A pool-cleaning robot drives up to tiled walls at 0.2 m/s. This part protects its front left corner and the tiles.

Positions are measured left of the robot's middle plane, forward of its centre and up from the floor.

- The bumper is a 3.4 mm plastic wall. At 165 mm height its outer face passes about (252, 306), (274, 302), (289, 293) and (294, 284) mm (left, forward).
- Two holes of about 5.6 mm run fore and aft through it, at 248 and 272 mm left and 165 mm up.
- The brush roller reaches 313 mm forward at most; the guard must touch a wall first.
- On the roller's outer end sits a side brush with soft fins. It reaches 325 mm left, and 312 mm forward at most.
- Stay within 335 mm forward and 320 mm left.
- Flooded, the robot weighs 46 kg. One corner may take the whole bump, 0.9 J.
- Chlorinated water and sun.
- Replaceable without tools.
- 2,000 a year.

The guard has to yield, survive chlorine and sunlight, and snap into two plain holes. Moulded EPDM does all three.

Its front reaches 321 mm, 8 mm ahead of the roller's farthest point. About 18 mm of rubber then stands in front of the bumper. If it gives by 4 mm, 0.9 J means a mean force of about 230 N; the real stiffness is to be tested. The outer corner has a 24 mm radius, so it can slide on a wall that the robot meets at a slant. It reaches 302 mm left, though, 23 mm less than the side brush. Beyond about 12° from square that brush's soft fins can touch first, and along a wall on its left the robot runs on the brush, not on the guard.

The back follows the bumper's face, which carries the push; the studs only hold the guard on. They are 5.6 mm thick and parallel, so it presses straight in. Behind the wall each has a 7.2 mm bead with a tapered lead. The body is 12 mm high, and its upper and lower outer edges are bevelled by 3 mm.

The model, in CadQuery:

```python
"""Left corner guard. X points to the robot's left, Y to its rear and Z up; the origin is on the floor under its centre."""

import math
import cadquery as cq

HALF_WIDTH, CREST_X, SHOULDER_RISE, WAIST_Z = 296, 216, 62, 220
SKIN = [
    (-150, 141, -150, 141, -150, 153, 110), (-200, 143, -200, 143, -200, 155, 110), (-250, 145, -250, 145, -238, 157, 110),
    (-290, 147, -290, 147, -262, 159, 110), (-306, 152, -306, 152, -271, 165, 110), (-309, 172, -309, 172, -274, 178, 110),
    (-308, 197, -308, 197, -273, 195, 110), (-301, 219, -305, 222, -268, 212, 110), (-279, 243, -294, 252, -258, 230, 112),
    (-256, 271, -273, 283, -240, 250, 116), (-230, 293, -238, 309, -210, 268, 124), (-190, 312, -194, 327, -172, 281, 133),
    (-135, 326, -138, 339, -125, 290, 140), (-65, 333, -65, 345, -60, 295, 145), (20, 337, 20, 347, 20, 297, 146),
    (110, 339, 110, 346, 105, 299, 144), (190, 339, 190, 343, 185, 301, 140), (250, 338, 250, 340, 240, 303, 136),
    (288, 336, 288, 337, 270, 304, 134), (304, 326, 304, 326, 280, 298, 134), (310, 300, 310, 300, 284, 286, 134),
    (307, 268, 307, 268, 281, 268, 134), (290, 234, 290, 234, 268, 243, 134), (262, 203, 262, 203, 245, 215, 134),
    (235, 178, 235, 178, 220, 190, 134), (208, 153, 208, 153, 195, 165, 134)]
GUARD_LEVEL = 165
GUARD_THICK = 12
GUARD_CORNER = (307, -322)
GUARD_END = -283
GUARD_STUDS, STUD_D = [(248, -302.6), (272, -297.6)], 5.6  # x, and y of the bead behind the wall


def slope(angle):
    return math.tan(math.radians(angle))


def ease(t):
    t = min(max(t, 0), 1)
    return t * t * (3 - 2 * t)


def station(t):
    """The skin's row at t, on the cubic B-spline that the rows steer."""
    k = min(max(int(t), 1), len(SKIN) - 3)
    f = t - k
    weights = ((1 - f) ** 3, 3 * f ** 3 - 6 * f * f + 4, -3 * f ** 3 + 3 * f * f + 3 * f + 1, f ** 3)
    return [sum(w * row[i] for w, row in zip(weights, SKIN[k - 1:k + 3])) / 6 for i in range(7)]


def skin_point(s, t):
    """s runs across: x as far as the crest, then 100 more round the edge. The front end tapers for a bumper's draft."""
    vy, vz, sy, sz, cy, cz, foot = station(t)
    f = max(abs(s) - CREST_X, 0) / 100
    x = min(abs(s), CREST_X) + (HALF_WIDTH - CREST_X) * (1.25 * f * (1 - f) ** 3 + 5.4 * f * f * (1 - f) ** 2 + 4 * f ** 3 * (1 - f) + f ** 4)
    down, rise = 1.6 * f ** 3 * (1 - f) + f ** 4, ease((x - foot) / SHOULDER_RISE)
    y, z = (v + (top - v) * rise + (side - top) * down for v, top, side in ((vy, sy, cy), (vz, sz, cz)))
    lean = 1 - ((z - WAIST_Z) * slope(1.2) + (-y - WAIST_Z) * slope(1)) / HALF_WIDTH
    return cq.Vector(math.copysign(x * lean, s), y, z)


def skin():
    """The front of the body."""
    first, last = 1, 13
    steps = [first + k / 2 for k in range(2 * (last - first) + 1)]
    half = [*range(0, CREST_X, 12), *range(CREST_X, CREST_X + 101, 10)]
    sections = []
    for s in [-s for s in half[:0:-1]] + half:
        points = [skin_point(s, t) for t in steps]
        sections.append(cq.Wire.assembleEdges([
            cq.Edge.makeSpline(points, parameters=steps),
            cq.Edge.makeLine(points[-1], points[0]),
        ]))
    return cq.Solid.makeLoft(sections)


# A rubber lug that snaps into the bumper, whose mould could not let go of it
x, y = GUARD_CORNER
plan = [(x, y), (HALF_WIDTH - 5, -236), (228, -236), (228, y + 20), (246, y + 3)]
guard = (
    cq.Workplane("XY", origin=(0, 0, GUARD_LEVEL))
    .polyline(plan).close()
    .extrude(GUARD_THICK / 2, both=True)
    .edges(cq.selectors.NearestToPointSelector((x, y, GUARD_LEVEL))).fillet(24)
    .edges(cq.selectors.NearestToPointSelector((246, y + 3, GUARD_LEVEL))).fillet(30)
    .faces("|Z").edges().chamfer(GUARD_THICK / 4)
)
behind = cq.Workplane("XY").box(x, -GUARD_END, WAIST_Z, centered=False).translate((0, GUARD_END, 0))
guard = guard.cut(behind).cut(cq.Workplane(obj=skin()))

r = STUD_D / 2
stud = (
    cq.Workplane("XY")
    .polyline([(0, -8), (r, -8), (r, 0), (r + 0.8, 0), (r + 0.8, 0.8), (r - 1, 4.5), (0, 4.5)]).close()
    .revolve(360, (0, 0, 0), (0, 1, 0))
)
for at in GUARD_STUDS:
    guard = guard.union(stud.translate((*at, GUARD_LEVEL)))

result = guard
```
